A drive tray's steel front channel has to make electrical contact with the server bay above and below it, and this part is the contact. The channel is 24.7 mm high over its flanges and 11 mm deep, with outside bends of 1.6 mm. From the mid-height of its rear face, on the tray's centre line, x right and y rearward, it runs from x = -53.5 (-51.3 below a height of 8.4) to 49.5. Each flange has windows 6.4 mm wide, mostly from y = -8.7 to -3.2, at 11 mm pitch from x = -40.25. The bay mouth is 27.2 mm high and centred on the channel, and the tray slides in rearward. Air passes the channel's rear through 57 hexagonal holes, 3.7 mm across flats, which must stay open. A hinge pin, 2.5 mm thick at the upper flange and 2 mm at the lower, passes at (45.2, -8.3), and three 2.2 mm screws enter from behind at (-23.4, ±7.9) and (31, 0), in x and height. Yearly need: 200,000.

The gap to the bay is 1.25 mm on each side, and the contact must spring across it at every insertion. I use hard 301 stainless strip, 0.12 mm thick, from a progressive die, folded as a U over the channel and pierced with the same holes.

Eight fingers on each flange, 5.6 mm wide, rise at 20° toward the front, so that they ride into the mouth, and drop again at 45°. Their crests stand 28.1 mm apart, and the bay presses each by 0.47 mm.

The slits beside each finger run round the bend and 1.3 mm down the web, so the bend flexes too. At about 1.3 N/mm each finger presses with 0.6 N, and the stress is 0.6 x 6 / (5.6 x 0.12² / 6) = 270 MPa, far below the strip's yield. The fingers lie over the channel's windows, where their tails can dip.

The model, in FreeCAD:

```python
"""EMI shield."""

import FreeCAD as App
import Part
from FreeCAD import Vector
from math import copysign, cos, radians, sin, tan

MID = 13.6  # middle of the front above the rails' undersides
CHANNEL_H = 12.35
SHEET, BEND_R, CORNER = 0.8, 0.8, 0.5
PLAY = 0.2
DRIVE_ROOM = 102
SEAT_H = 0.5
INSIDE = DRIVE_ROOM / 2 + SEAT_H  # half the width between the rails
FOOT_H = CHANNEL_H - SHEET
NECK_X = 49.7
CHANNEL_LEFT, WEB_LEFT, CHANNEL_RIGHT, PIPE_GAP_TOP = -53.5, PLAY - INSIDE, NECK_X - PLAY, 8.4
FOIL, FOIL_D = 0.12, 10.7
FINGERS = [-40.25 + 11 * k for k in range(8)]
FINGER_W, FINGER_H, FINGER_R, FINGER_UP, FINGER_DOWN, FINGER_TAIL = 5.6, 1.6, 2.5, 20, 45, 2.2
FINGER_ROOT, FINGER_GAP, FINGER_FRONT, FINGER_SLIT = -1.2, 0.5, -9.3, 10.2
FINGER_APEX = FINGER_H + (FINGER_R + FOIL / 2) * (cos(radians(FINGER_DOWN - FINGER_UP) / 2) / cos(radians(FINGER_DOWN + FINGER_UP) / 2) - 1)
BARB_SLOT = (-7, -5.6)
LANCE_X, LANCE_Y, LANCE_L, LANCE_W, LANCE_UP = -49, -5.5, 2.8, 1.2, 12
HEX_AF, HEX_PITCH, HEX_ROW, HEX_X, HEX_FIELD = 3.7, 4.8, 4.15, -12.5, 9.1
VENTS = [(HEX_X + HEX_PITCH * (k + row % 2 / 2), row * HEX_ROW) for row in range(-2, 3) for k in range(9)]
HINGE_HEX_X, LEG_CELL = 36.6, (0, 1)
VENTS += [(HINGE_HEX_X + HEX_PITCH * (k + row % 2 / 2), row * HEX_ROW) for row in range(-2, 3) for k in range(3 - row % 2) if (k, row) != LEG_CELL]
HOUSING_SCREWS, VENT_SCREW = [(-23.4, -7.9), (-23.4, 7.9)], (31, 0)
SCREWS = [*HOUSING_SCREWS, VENT_SCREW]
SCREW_HOLE = 2.5
PIVOT_X = 45.2
PIVOT_Y = -8.3
PIN_D = 2.5
PIN_TAIL = 2
PIN_PLAY = 0.1
PIN_HOLES = [(1, PIN_D + PIN_PLAY), (-1, PIN_TAIL + PIN_PLAY)]  # above and below; the pin is thinner below


def block(x0, x1, y0, y1, z0, z1):
    return Part.makeBox(x1 - x0, y1 - y0, z1 - z0, Vector(x0, y0, z0))


def band(points, axis, width, radii):
    """A strip of even width along a centre line with rounded bends."""
    ways = [(q - p).normalize() for p, q in zip(points, points[1:])]
    normals = [axis.cross(w) for w in ways]

    def side(d):
        """One long side: its first end, three points for each bend, its last end."""
        path = [points[0] + normals[0] * d]
        for p, m, n, radius in zip(points[1:], normals, normals[1:], radii):
            r = copysign(radius, m.cross(n).dot(axis))
            centre = p + (m + n) * (r / (1 + m.dot(n)))
            path += [centre + v * (d - r) for v in (m, (m + n).normalize(), n)]
        path.append(points[-1] + normals[-1] * d)
        return path

    there, back = side(width / 2), side(-width / 2)[::-1]
    edges = []
    last = back[-1]
    for path in (there, back):
        edges.append(Part.LineSegment(last, path[0]).toShape())
        for i in range(1, len(path) - 1, 3):
            edges.append(Part.LineSegment(path[i - 1], path[i]).toShape())
            edges.append(Part.Arc(path[i], path[i + 1], path[i + 2]).toShape())
        edges.append(Part.LineSegment(path[-2], path[-1]).toShape())
        last = path[-1]
    return Part.Face(Part.Wire(edges))


def hexagon(x, z):
    """A vent hole; the field's edge cuts those of the outer rows short."""
    r, half = HEX_AF / 2 / cos(radians(30)), HEX_AF / 2
    corners = [(x + half, z - r / 2), (x + half, z + r / 2), (x, z + r), (x - half, z + r / 2), (x - half, z - r / 2), (x, z - r)]
    return [(u, max(-HEX_FIELD, min(HEX_FIELD, v))) for u, v in corners if abs(v) < HEX_FIELD + r / 2]


def web_holes(screws):
    holes = [Part.makeCylinder(SCREW_HOLE / 2, 4 * SHEET, Vector(x, -2 * SHEET, z), Vector(0, 1, 0)) for x, z in screws]
    for vent in VENTS:
        corners = [Vector(x, -2 * SHEET, z) for x, z in hexagon(*vent)]
        outline = Part.makePolygon(corners + corners[:1])
        holes.append(Part.Face(outline).extrude(Vector(0, 4 * SHEET, 0)))
    return Part.makeCompound(holes)


z, root_r, start = CHANNEL_H + FOIL / 2, BEND_R + FOIL / 2, -BEND_R - FOIL
apex = Vector(0, FINGER_ROOT - FINGER_APEX / tan(radians(FINGER_UP)), z + FINGER_APEX)
tail = apex - Vector(0, FINGER_TAIL * cos(radians(FINGER_DOWN)), FINGER_TAIL * sin(radians(FINGER_DOWN)))
arch = [Vector(0, start, z), Vector(0, FINGER_ROOT, z), apex, tail]
lance = [
    Vector(LANCE_X + FINGER_GAP, LANCE_Y - LANCE_W / 2, z),
    Vector(LANCE_X, LANCE_Y - LANCE_W / 2, z),
    Vector(LANCE_X - LANCE_L * cos(radians(LANCE_UP)), LANCE_Y - LANCE_W / 2, z + LANCE_L * sin(radians(LANCE_UP))),
]

# The U of the shield, with the gap at its left end that the rail and its light pipes pass
section = [Vector(CHANNEL_LEFT, y, h) for y, h in [(-FOIL_D, -z), (FOIL / 2, -z), (FOIL / 2, z), (-FOIL_D, z)]]
pipe_gap = block(2 * CHANNEL_LEFT, WEB_LEFT, -2 * FOIL_D, 2 * FOIL_D, -2 * MID, PIPE_GAP_TOP)
pipe_gap = pipe_gap.makeFillet(CORNER, [e for e in pipe_gap.Edges if abs(e.Vertexes[0].Y - e.Vertexes[1].Y) > 1e-6])
shield = band(section, Vector(1, 0, 0), FOIL, [root_r, root_r]).extrude(Vector(CHANNEL_RIGHT - CHANNEL_LEFT, 0, 0))
shield = shield.cut(pipe_gap)
leg_corners = [
    e
    for e in shield.Edges
    if all(abs(v.Y + FOIL_D) < 1e-6 for v in e.Vertexes) and abs(e.Vertexes[0].X - e.Vertexes[-1].X) < 1e-6
]
shield = shield.makeFillet(CORNER, leg_corners)
shield = shield.cut(web_holes(SCREWS))

# Slits around the fingers
slits = []
for x in FINGERS:
    half = FINGER_W / 2
    root = block(x - half, x + half, start, SHEET, FINGER_SLIT, MID)
    slits.append(block(x - half - FINGER_GAP, x + half + FINGER_GAP, FINGER_FRONT, SHEET, FINGER_SLIT, MID).cut(root))
slits = block(*FINGERS[:2], *BARB_SLOT, FINGER_SLIT, MID).multiFuse(slits)
shield = shield.cut(slits).cut(slits.mirror(Vector(0, 0, 0), Vector(0, 0, 1)))
shield = shield.cut(
    block(
        LANCE_X - LANCE_L - FINGER_GAP,
        LANCE_X + FINGER_GAP,
        LANCE_Y - LANCE_W / 2 - FINGER_GAP,
        LANCE_Y + LANCE_W / 2 + FINGER_GAP,
        z - SHEET / 2,
        z + SHEET / 2,
    )
)

springs = []
upper = band(arch, Vector(1, 0, 0), FOIL, [root_r, FINGER_R + FOIL / 2]).extrude(Vector(FINGER_W, 0, 0))
lower = upper.mirror(Vector(0, 0, 0), Vector(0, 0, 1))
for x in FINGERS:
    springs += [finger.translated(Vector(x - FINGER_W / 2, 0, 0)) for finger in (upper, lower)]
springs.append(band(lance, Vector(0, 1, 0), FOIL, [root_r]).extrude(Vector(0, LANCE_W, 0)))
shield = shield.multiFuse(springs)

for side, d in PIN_HOLES:
    shield = shield.cut(Part.makeCylinder(d / 2, 4 * SHEET, Vector(PIVOT_X, PIVOT_Y, side * FOOT_H - 2 * SHEET)))

result = shield.removeSplitter()
Part.show(result)
```
